The spray filter of a drone sits in a pipe stub under the tank and is cleaned in the field, often with wet gloves on. This cap closes the stub.

All distances are from the stub's open end.

- Stub: 42 mm outside, 36.8 mm bore, with a right-hand male thread of 2 mm pitch along the last 12 mm.
- Filter cartridge: 35.6 mm across, standing 2.9 mm out of the stub. The cap must keep it in place.
- Flat rubber seal on the stub's end: 36 x 39.5 mm, 3.5 mm thick, to be pressed to 3 mm.
- Liquid: pesticide and fertiliser, at less than 0.2 bar.
- Opened and closed by hand, without tools, every working day.
- Quantity: 20,000 a year.

Chemicals rule out most cheap plastics but not polypropylene; 30 % glass keeps the thread stiff. The cap is injection moulded in PP-GF30.

It is a plain cup, 48 mm outside and 18 mm high, with a 3 mm end wall. Tightened, its floor stands 3 mm beyond the stub's end. That presses the seal by the 0.5 mm asked for and leaves the cartridge 0.1 mm of play, so one face does both jobs.

The thread covers the stub's full 12 mm, six turns, with about 3 mm of wall outside it. It is cut after moulding: the core leaves a smooth 40 mm bore and pulls straight out, where a moulded thread would need an unscrewing core.

Eight ribs bring the outside to 57 mm, so wet gloves find a grip. Ribs and wall are drafted, and the corner inside the floor is rounded.

The part in build123d (millimetres):

```python
"""Strainer cap. The stub's open end lies at z = 39, and +z points out of the stub."""

import math
from functools import cache
from build123d import *

DRAFT = 1  # degrees, on mouldings
RIB_R = 0.8
TEE_BARREL = 42
TEE_BACK = 39
STRAINER_SEAL = 3
UNION_PITCH, UNION_L = 2, 12  # the thread's pitch and length; right hand; cut, not moulded
CUT = Mode.SUBTRACT
X = Vector(1, 0, 0)
Z = Vector(0, 0, 1)


def slope(degrees):
    return math.tan(math.radians(degrees))


def prism(outline, z0, z1, draft=0, r=0, mode=Mode.ADD, on=Plane.XY, turns=(0,)):
    """An outline with corners of radius r, extruded from z0 to z1 and narrowing by the draft; turns make a pattern about z."""
    clockwise = sum(a[0] * b[1] - a[1] * b[0] for a, b in zip(outline, [*outline[1:], outline[0]])) < 0
    with BuildSketch() as sketch:
        Polygon(*(outline[::-1] if clockwise else outline), align=None)
        if r:
            fillet(sketch.vertices(), r)
    solid = extrude(sketch.face(), abs(z1 - z0), dir=Z, taper=draft, mode=Mode.PRIVATE)
    solid = solid if z1 > z0 else solid.mirror(Plane.XY)
    add([on.location * Pos(0, 0, z0) * Rot(0, 0, turn) * solid for turn in turns], mode=mode)


def posts(spots, d, z0, z1, draft=0, mode=Mode.ADD, on=Plane.XY):
    """Round bosses or holes, d across at z0 and narrowing by the draft."""
    high, foot = abs(z1 - z0), Plane((0, 0, z0), x_dir=X, z_dir=(0, 0, z1 - z0))
    solid = Solid.make_cone(d / 2, d / 2 - high * slope(draft), high, foot) if draft else Solid.make_cylinder(d / 2, high, foot)
    add([on.location * Pos(x, y) * solid for x, y in spots], mode=mode)


def disc(d, z0, z1, draft=0, mode=Mode.ADD, on=Plane.XY):
    posts([(0, 0)], d, z0, z1, draft, mode, on)


def spokes(count, r0, r1, wide, z0, z1, draft=0, start=0, mode=Mode.ADD, r=0):
    outline = [(r0, -wide / 2), (r1, -wide / 2), (r1, wide / 2), (r0, wide / 2)]
    prism(outline, z0, z1, draft, r, mode, turns=[start + 360 * k / count for k in range(count)])


def hole(at, along, d, depth, **more):
    """A machined hole: the end it is drawn from, the direction from there, its diameter and its depth."""
    return {"at": tuple(Vector(at)), "along": tuple(Vector(along)), "d": d, "depth": depth, **more}


def drill(holes):
    tools = [(h.get("ream", h["d"]), h["depth"], h) for h in holes] + [(h["tap"], h["tap_depth"], h) for h in holes if "tap" in h]
    add([Solid.make_cylinder(d / 2, depth, Plane(h["at"], z_dir=h["along"])) for d, depth, h in tools], mode=CUT)


def machined(blank, holes):
    with BuildPart() as piece:
        add(blank)
        drill(holes)
    return piece.part


@cache
def strainer_cap_moulding():
    under, rim = TEE_BACK + STRAINER_SEAL, TEE_BACK - UNION_L
    with BuildPart() as cap:
        disc(TEE_BARREL + 6, rim, under + 3, DRAFT)
        spokes(8, 22, 28.5, 3.2, rim, under + 3, 2)
        disc(TEE_BARREL - UNION_PITCH, rim, under, 0.55, CUT)
        fillet(cap.edges(Select.LAST).filter_by(GeomType.CIRCLE).sort_by(Axis.Z)[-1], RIB_R)
    return cap.part


@cache
def make_strainer_cap():
    return machined(strainer_cap_moulding(), [hole((0, 0, TEE_BACK + 1), -Z, TEE_BARREL, UNION_L + 1)])


result = make_strainer_cap()
```
